Job: a band along the top of a bulged side cover on a book scanning cabinet, where people lean and knock against it. It should add about as much bending stiffness as the cover's own 2 mm aluminium sheet has, and give a small ball knob a flat seat.

The cover's outer face is 555 mm long over its bends, which have an outer radius of 4 mm. So it is flat for 547 mm of its length, and from 4.8 mm below its upper corner. Measure down from that corner, taken as sharp, and sideways from the middle:

- four 3.3 mm holes in the cover, 35.5 mm down, at 65 and 195 mm either side;
- the knob's M4 thread, 29.5 mm down, at the middle. It is 6 mm long and screws into a nut in the cover, so the band may be 2.5 mm thick at most.

The band may not rise above the corner or reach lower than 60 mm. Bare hands touch its edges. Indoor use, painted black to match. We build 60 cabinets a year with two covers each.

A second sheet of the same metal and thickness adds the same stiffness again when a push presses the two together. So the strip is 2 mm 5052 aluminium, which also leaves the knob's thread 6 - 2 = 4 mm for the cover and its nut.

It is a flat rectangle, 545 x 40 mm, and ends 1 mm short of the bend on either side. Its upper edge lies 5 mm below the corner and its lower edge 45 mm below. The four rivet holes then sit 9.5 mm from the lower edge, nearly three hole diameters, so the sheet won't tear out there.

The flat sets this size. In a strip as long as the cover, 555 mm, each end would reach 4 mm over a bend, with a gap behind it that opens to 4 mm. An upper edge only 2 mm below the corner would reach 2.8 mm over the top bend, with a gap of over 1 mm. Sleeves and fingers could catch there, so all four edges lie on the flat.

The knob's hole is 4.5 mm, free of the thread, so the knob clamps the strip against the cover. Laser cutting makes outline and holes in one pass. The corners are rounded by 1 mm and the cut edges are broken before powder coating, because hands meet them.

The model, in CadQuery:

```python
"""Pocket strip: the band along the top of the side cover.

The origin lies on its back, midway along it and 23.5 mm below the cover's upper corner; x runs along the band, y up and z away from the cover.
"""

import cadquery as cq

SKIN = 2
POCKET_Y = (102, 657)
POCKET_LENGTH = POCKET_Y[1] - POCKET_Y[0]
STRIP_LENGTH = POCKET_LENGTH - 10  # each end stops 1 short of the cover's bend, which takes 4
STRIP_EDGES, RIVET_HOLE = (-21.5, 18.5), 3.3  # the edges lie 45 and 5 below the cover's corner, clear of its top bend
CLEARANCE = {2: 2.4, 2.5: 2.9, 3: 3.4, 4: 4.5, 5: 5.5, 6: 6.6, 8: 9}


def row(count, pitch, middle=0):
    return [middle + pitch * (k - (count - 1) / 2) for k in range(count)]


STRIP_RIVETS = [(x, -12) for x in row(4, 130)]
STRIP_KNOB = (0, -6)

strip = (
    cq.Workplane("XY", origin=(0, sum(STRIP_EDGES) / 2, 0))
    .rect(STRIP_LENGTH, STRIP_EDGES[1] - STRIP_EDGES[0])
    .extrude(SKIN)
    .edges("|Z")
    .fillet(1)
    .faces(">Z")
    .workplane(origin=(0, 0, SKIN))
    .pushPoints(STRIP_RIVETS)
    .hole(RIVET_HOLE)
    .faces(">Z")
    .workplane(origin=(0, 0, SKIN))
    .pushPoints([STRIP_KNOB])
    .hole(CLEARANCE[4])
)

result = strip
```
